The gearhead of a track drive slides up to 1 mm either way on its carriage plate, to set the backlash between pinion and rack. A fixed point is needed from which a screw can push it.
- Datum: the plate's top (z = 0) and the gearhead flange's edge that faces away from the rack (y = 0).
- The flange is 15 mm high and 160 mm wide.
- The screw is an M8 set screw 30 mm long, square to the flange's edge, with a lock nut 13 mm across flats and 6.8 mm thick on its far side.
- The fixed point's near face stands at y 6.
- Should the gearhead's own screws slip, the teeth push it back with 2.8 kN.
- The plate is mild steel. Dusty hall.
- One per track, 40 a year.

The height of the screw settles this lug. At 10 mm above the plate the screw's tip spans 6 to 14 mm and stays on the 15 mm flange, while the lock nut's corners, 7.5 mm from its axis, still turn clear of the plate.

The lug is 15 mm thick. With 6 mm of gap and 6.8 mm of nut that uses 27.8 mm of the 30 mm screw, so 1 mm of adjustment remains either way.

It is 50 mm wide and 24 mm high. A push of 2,800 N at 10 mm gives 28 Nm at its foot, and 28,000 / (50 × 15² / 6) = 15 MPa.

S235 plate, laser cut and tapped, can be welded straight to the carriage, but not all round. A fillet with a 5 mm throat is 7 mm wide: on the near face it would meet the flange, which comes within 5 mm when the gearhead is slid back, and under the lock nut only 2.5 mm are free. So the weld runs along the two 15 mm ends and 8 mm round onto the far face. The ends alone take the 28 Nm at 28,000 / (2 × 5 × 15² / 6) = 75 MPa, a third of the steel's yield. The two upper corners are cut off by 8 mm, and tumbling dulls the edges.

The model, in CadQuery:

```python
"""Jack lug, drawn lying down: y is the height above the carriage plate, and z runs through the thickness, from the near face (the brief's y 6) away from the gearhead."""

import cadquery as cq

JACK_T = 15
JACK_Z = 10

result = (
    cq.Workplane("XY")
    .polyline([(-25, 0), (25, 0), (25, 16), (17, 24), (-17, 24), (-25, 16)])
    .close()
    .moveTo(0, JACK_Z)
    .circle(8 / 2)
    .extrude(JACK_T)
)
```
